A servo motor drives a robot joint through a reducer with three input wheels. This pinion sits on the motor's shaft and reaches through the reducer to those wheels. The same pinion is wanted for two joints. Distances are from the motor's flange.

- Shaft: 35 mm, from a shoulder at 5 to its end at 55, with a 10 mm wide key and an M8 thread in the end.
- Passage through the reducer: 56 mm bore up to 74, then 28 mm up to 143.
- Wheels: module 1.25, 20°, from 144 to 156. Either 67 teeth at 53.125 mm from the axis, or 54 teeth at 45 mm.
- Behind the wheels: a wall at 168.
- The motor goes in and out with the pinion fitted.
- Peak torque 70 N m, up to 5,000 rpm, in grease.
- 800 a year.

Both centre distances ask for the same pinion: 2 × 53.125 / 1.25 − 67 = 18 teeth, and 2 × 45 / 1.25 − 54 = 18. Its tip diameter is 25 mm, so it passes the 28 mm bore with the motor.

Hub, stem and teeth are one piece. The 52 mm hub clears the first bore by 2 mm all round and ends at 70. The 19 mm stem is slimmer than the teeth's root, so the hob runs out freely. With its 9 mm bore it twists at 70,000 / 1,279 = 55 MPa.

The teeth run from 141 to 157 and overlap the wheels at both ends. A long M8 screw through the bore pulls the hub against the shaft's shoulder, and the key carries the torque. The screw's head ends at 165, 3 mm short of the wall. A groove at the end of the keyway lets the slotting tool run out.

16MnCr5 is turned, hobbed and case-hardened for a hard flank over a tough core. The 35 mm bore is ground afterwards.

The model, in CadQuery:

```python
"""Main pinion."""

import math
import cadquery as cq

EDGE = 0.5  # chamfer of turned edges


def polar(r, angle):
    return r * math.cos(math.radians(angle)), r * math.sin(math.radians(angle))


SHOULDER_H = 5
RV_MODULE, RV_PINION = 1.25, 18
KEYWAYS = {35: (10, 20.8)}  # DIN 6885: width, reach from the axis
PINION_HUB, PINION_BORE, KEY_RELIEF = (52, SHOULDER_H, 70), (35, SHOULDER_H, 62), (43, 55, 60)  # the slotting tool runs out into the relief
OUTER = [PINION_HUB, (19, 70, 141), (25, 141, 157)]
INNER = [PINION_BORE, (9, 62, 157)]


def contour(steps, side):
    """Steps of a turned piece as (radius, z), each standing edge chamfered. side: 1 outside, -1 in a bore."""
    points = []
    for k, (d, z0, z1) in enumerate(steps):
        r = d / 2
        before, after = (not 0 <= j < len(steps) or side * (d - steps[j][0]) > 3 * EDGE for j in (k - 1, k + 1))
        points += [(r - side * EDGE, z0), (r, z0 + EDGE)] if before else [(r, z0)]
        points += [(r, z1 - EDGE), (r - side * EDGE, z1)] if after else [(r, z1)]
    return points


def gear_outline(workplane, module, teeth):
    """Involute teeth of 20 degrees, one of them on +x, thinned for backlash."""
    pitch = module * teeth / 2
    base, tip, root = pitch * math.cos(math.radians(20)), pitch + module, pitch - 1.25 * module
    involute = lambda r: math.tan(a := math.acos(min(base / r, 1))) - a
    half = lambda r: math.degrees((math.pi * module / 2 - backlash(module)) / (2 * pitch) + involute(pitch) - involute(r))
    middle = (base + tip) / 2
    step = 360 / teeth
    outline = workplane.moveTo(*polar(root, -half(base)))
    for k in range(teeth):
        a = step * k
        if k:
            outline = outline.lineTo(*polar(root, a - half(base)))
        outline = (
            outline.lineTo(*polar(base, a - half(base)))
            .threePointArc(polar(middle, a - half(middle)), polar(tip, a - half(tip)))
            .lineTo(*polar(tip, a + half(tip)))
            .threePointArc(polar(middle, a + half(middle)), polar(base, a + half(base)))
            .lineTo(*polar(root, a + half(base)))
        )
    return outline.close()


def backlash(module):
    return 0.06 * module


body = (
    cq.Workplane("XZ")
    .polyline(contour(OUTER, 1) + contour(INNER, -1)[::-1])
    .close()
    .revolve(360, (0, 0), (0, 1))
)

relief_d, relief_z0, relief_z1 = KEY_RELIEF
groove = cq.Workplane("XY", origin=(0, 0, relief_z0)).circle(relief_d / 2).extrude(relief_z1 - relief_z0)

_, teeth_z0, teeth_z1 = OUTER[-1]
blank = cq.Workplane("XY", origin=(0, 0, teeth_z0)).circle(RV_MODULE * (RV_PINION / 2 + 2))
tooth_gaps = gear_outline(blank, RV_MODULE, RV_PINION).extrude(teeth_z1 - teeth_z0)

width, reach = KEYWAYS[35]
keyway = (
    cq.Workplane("XY", origin=(0, 0, SHOULDER_H))
    .center(reach / 2, 0)
    .rect(reach, width)
    .extrude(relief_z0 + 1 - SHOULDER_H)
)

result = body.cut(groove).cut(tooth_gaps).cut(keyway)
```
